- Job: add mass to a drone's flight board, so that its soft mounts filter out the rotors' vibration.
- Datum: the board's centre. The board is 64 × 66 mm, with fixings at x = ±27, y = ±28.
- Below: four gel mounts at the same places, each 0.85 N/mm upright and 0.26 N/mm sideways, with M3 threads 4.5 mm deep.
- Above: four spacers that carry the board. Their M3 studs, 6 mm long, pass through this part into the mounts.
- Board, cover and fixings weigh 51 g.
- The slowest rotor speed in hover is 41 turns a second. The upright resonance must stay below 30 Hz.
- Room: 80 × 80 mm.
- Damp air.
- 100 a year.

Without added mass, the mounts' 3.4 N/mm and 51 g resonate at 41 Hz, exactly at the slowest rotor speed. Staying under 30 Hz takes 96 g in all, so this part must weigh at least 45 g.

In aluminium that would need about 4 mm over the board's outline, and the 6 mm studs would then have only 2 mm of thread left in the mounts. Stainless steel 304 does it at 2 mm: the plate weighs 66 g, and 4 mm of each stud still engages. The upright resonance falls to 27 Hz and the sideways one to 15 Hz. The steel also needs no coating in damp air.

The outline repeats the board's 64 × 66 mm with 4 mm corners, so the mass sits squarely under it. Four 3.4 mm holes pass the studs. It is a flat laser-cut blank, tumbled to take off the burrs.

The part in build123d (millimetres):

```python
"""Inertia plate. It hangs with the flight board on the gel mounts, and brings their resonance below the rotors' speed."""

from build123d import *

CLEAR = {3: 3.4, 4: 4.5, 5: 5.5}  # clearance holes, by screw size
FLIGHT_BOARD = (64, 66, 1.6)
FLIGHT_HOLES = (54, 56)
INERTIA_T = 2
FLIGHT_POSTS = [(i * FLIGHT_HOLES[0] / 2, j * FLIGHT_HOLES[1] / 2) for i in (-1, 1) for j in (-1, 1)]
thickness = INERTIA_T
hole = CLEAR[3]

with BuildPart() as plate:
    with BuildSketch():
        RectangleRounded(*FLIGHT_BOARD[:2], 4)
        with Locations(*FLIGHT_POSTS):
            Circle(hole / 2, mode=Mode.SUBTRACT)
    extrude(amount=thickness)

result = plate.part
```
